Make the shell of a small frameless motor in a robot wrist. It holds stator and rear bearing on one axis and carries the brake.

Heights run from its front face. There a bearing plate enters with a 49.96 mm pilot, 1.5 long; it brings four M2 screws on a 64 mm circle, at 0° and every 90°. The housing has a 70 mm bore down to a shoulder at 2.5, then a 57 mm opening. Eight M3 pass into that shoulder on the 64 mm circle, first at 22.5°, and a 3 mm pin clocks the stack at 45°.

The stator core is 49.94 mm across, from 6.5 to 14.5; its windings, 47.6 across, end at 18.5. Peak torque is 0.5 N m. The bearing, 17 × 26 × 5, starts at 19.5, with a 1 mm spring washer of 70 N behind it. The brake sits at 26.5 with M3 on a 45 mm circle every 60° from 0°; its screws reach 5 mm in. Motor leads leave rearward at 210°, through a 9 mm notch in the brake's flange, centred 23.5 mm from the axis. 1,500 a year.

Stator bore and bearing seat must run true to each other or the rotor rubs, so both are turned in one cup of 6061-T6, which also leads the motor's heat to the housing.

The stator is bonded in a 50 mm bore against a step at 14.5 mm. At 0.5 N m the bond carries 20 N over 1,257 mm², about 0.016 MPa. Behind the step the bore is 48.6 mm, which leaves 0.5 mm round the windings.

The end wall is 7 mm thick. It holds the bearing in a 26.01 mm seat, with a 1 mm lip behind for the spring washer. The brake's threads go right through it, and screws that reach 5 mm in stay 2 mm short of the winding room. A 5 mm hole at 210° lets the leads out.

Outside, a 69.96 mm flange, 2.5 mm thick, centres in the housing bore and is clamped on its shoulder. The body is 54 mm across: a 2 mm wall, with 1.5 mm clear in the opening.

The model, in CadQuery:

```python
"""Small motor sleeve. Its front face lies at z = 20.5, and Z points toward the brake."""

import cadquery as cq

CLEARANCE = {2: 2.4, 3: 3.4, 4: 4.5, 6: 6.6, 8: 9}
PILOT_PLAY = 0.04  # off a spigot's diameter
PRESS = 0.01  # the bearing's seat is this much wider than the bearing, which slides in it under the spring
LEAD_IN = 0.5
EDGE = 0.3

# size 14 hat-type strain wave unit
reducer = 70
ring_circle, ring_screws = 64, 8
screw = 3
brim = (16, 18.5)

# bearings 6803 and motor
bearing = (17, 26, 5)
plate, flange = 2, 2.5
sleeve = 54
stator = (30, 50, 16)
spring, lip = 1, 1

# brake
post_circle = 45

END_WINDING = 4
LEAD_ANGLES = {"motor": 210}  # where the leads rise to the drive board
LEAD_HOLE = 5

sleeve_face = brim[1] + plate
shoulder = sleeve_face + flange
rear_seat = shoulder + stator[2] + 1
back = rear_seat + bearing[2] + spring + lip
stack_end = shoulder + stator[2] - END_WINDING
DOWEL = (3, 8)

# half section as (radius, z) points
bore = stator[1] / 2
rim = (reducer - PILOT_PLAY) / 2
body = sleeve / 2
mouth = (bearing[0] + 3) / 2
seat = (bearing[1] + PRESS) / 2
relief = (stator[1] - 1.4) / 2  # room for the rear end winding
spring_seat = back - lip
motor_sleeve_outline = [
    (bore, sleeve_face + LEAD_IN), (bore + LEAD_IN, sleeve_face),
    (rim - EDGE, sleeve_face), (rim, sleeve_face + EDGE),
    (rim, shoulder - LEAD_IN), (rim - LEAD_IN, shoulder),
    (body, shoulder),
    (body, back - LEAD_IN), (body - LEAD_IN, back),
    (mouth, back), (mouth, spring_seat), (seat, spring_seat),
    (seat, rear_seat + EDGE), (seat + EDGE, rear_seat),
    (relief, rear_seat), (relief, stack_end), (bore, stack_end),
]

part = cq.Workplane("XZ").polyline(motor_sleeve_outline).close().revolve(360, (0, 0), (0, 1))

# holes through the flange
front = cq.Workplane("XY", origin=(0, 0, sleeve_face))
ring_screw_holes = (
    front.polarArray(ring_circle / 2, 180 / ring_screws, 360, ring_screws)
    .circle(CLEARANCE[screw] / 2)
    .extrude(flange)
)
# They hold the bearing plate on the motor sleeve against the wave spring.
plate_screw_holes = front.polarArray(ring_circle / 2, 0, 360, 4).circle(2 / 2).extrude(flange)
# Between two ring screws; it clocks bearing plate, motor sleeve and housing.
motor_dowel_hole = (
    front.polarArray(ring_circle / 2, 360 / ring_screws, 360, 1)
    .circle(DOWEL[0] / 2)
    .extrude(flange)
)

# holes through the rear wall, for posts, brake screws and the motor's leads
rear = cq.Workplane("XY", origin=(0, 0, back))
post_and_brake_holes = (
    rear.polarArray(post_circle / 2, 0, 360, 6).circle(3 / 2).extrude(rear_seat - back)
)
lead_hole = (
    rear.polarArray(post_circle / 2 - 1, LEAD_ANGLES["motor"], 360, 1)
    .circle(LEAD_HOLE / 2)
    .extrude(rear_seat - back)
)

result = (
    part.cut(ring_screw_holes)
    .cut(plate_screw_holes)
    .cut(motor_dowel_hole)
    .cut(post_and_brake_holes)
    .cut(lead_hole)
)
```
